Design the plate that carries the hour markings of a pendulum clock and hides the movement. Datum: the case floor, on the centre line.

- The ceiling is 118 mm up. The floor is 1.2 mm thick, with two slots of 6.4 × 1 mm at 20 mm either side; floor and dial leave the case together.
- The hands' centre is 78.3 mm up, where a 3.8 mm pipe passes.
- Two feet, with 2.0 mm ends, stand 30 mm from that centre, one at 30° above the horizontal to the right and one opposite.
- A ring, 66 mm outside and 37 mm inside, is bonded round the centre.
- A 20 mm pendulum bob hangs 22.8 mm up and swings 7 mm each way. It must be seen; a 2.5 mm trim will edge its opening.
- The front columns' axes are 42.5 mm out and 7.6 mm before the dial's back. Their shafts are 10 mm thick, their mouldings 14.6 mm.

No load beyond handling. 10,000 a year.

The dial must fill the view between column shafts that stand 75 mm apart, yet pass the thicker mouldings. With 0.6 mm sheet, its front face is 7.0 mm from the columns' axes. There a moulding of 7.3 mm radius reaches in to 40.4 mm from the centre line. A width of 79.6 mm leaves 0.6 mm on each side and still runs 2.3 mm behind each shaft.

The height is 117.6 mm, with 0.2 mm free at floor and ceiling. Two 6 mm tabs drop into the floor's slots and end flush with its underside, so they locate the lower edge without screws.

The window is an ellipse of 47 × 24.6 mm, centred 21.2 mm up. The bob's edge swings out to 17 mm, well within its half width of 23.5 mm. The hole for the pipe is 6.4 mm. The 2.1 mm holes for the feet fall under the ring, which hides their solder.

Brass sheet suits both soldering and bonding, and the whole outline is blanked.

The part in CadQuery (millimetres):

```python
"""Dial, as seen from the front; y runs upward from 30.5 mm below the case floor."""

from math import cos, radians, sin
import cadquery as cq

FLOOR_Z = 30.5
CEILING_Z = 148.5
ROOM = CEILING_Z - FLOOR_Z
DECK_T = 1.2
CENTRE = cq.Vector(0, 108.8)
DIAL_T = 0.6
DIAL_WIDTH = 79.6
DIAL_TAB, DIAL_TAB_X, DIAL_GAP, DIAL_FOOT_R, DIAL_FOOT_HOLE = 6, 20, 0.2, 30, 2.1  # tabs in the floor, and feet behind the chapter ring
WINDOW_Z = 51.7
WINDOW = (23.5, 12.3)


def polar(radius, angle):
    return cq.Vector(radius * cos(radians(angle)), radius * sin(radians(angle)))


DIAL_FEET = [CENTRE + polar(DIAL_FOOT_R, a) for a in (30, 210)]

result = (
    cq.Workplane("XY")
    .moveTo(0, FLOOR_Z + ROOM / 2)
    .rect(DIAL_WIDTH, ROOM - 2 * DIAL_GAP)
    .extrude(DIAL_T)
    .pushPoints([(-DIAL_TAB_X, FLOOR_Z), (DIAL_TAB_X, FLOOR_Z)])
    .rect(DIAL_TAB, 2 * DECK_T)
    .extrude(DIAL_T)
    .moveTo(0, WINDOW_Z)
    .ellipse(*WINDOW)
    .cutThruAll()
    .pushPoints([CENTRE])
    .circle(6.4 / 2)
    .cutThruAll()
    .pushPoints(DIAL_FEET)
    .circle(DIAL_FOOT_HOLE / 2)
    .cutThruAll()
)
```
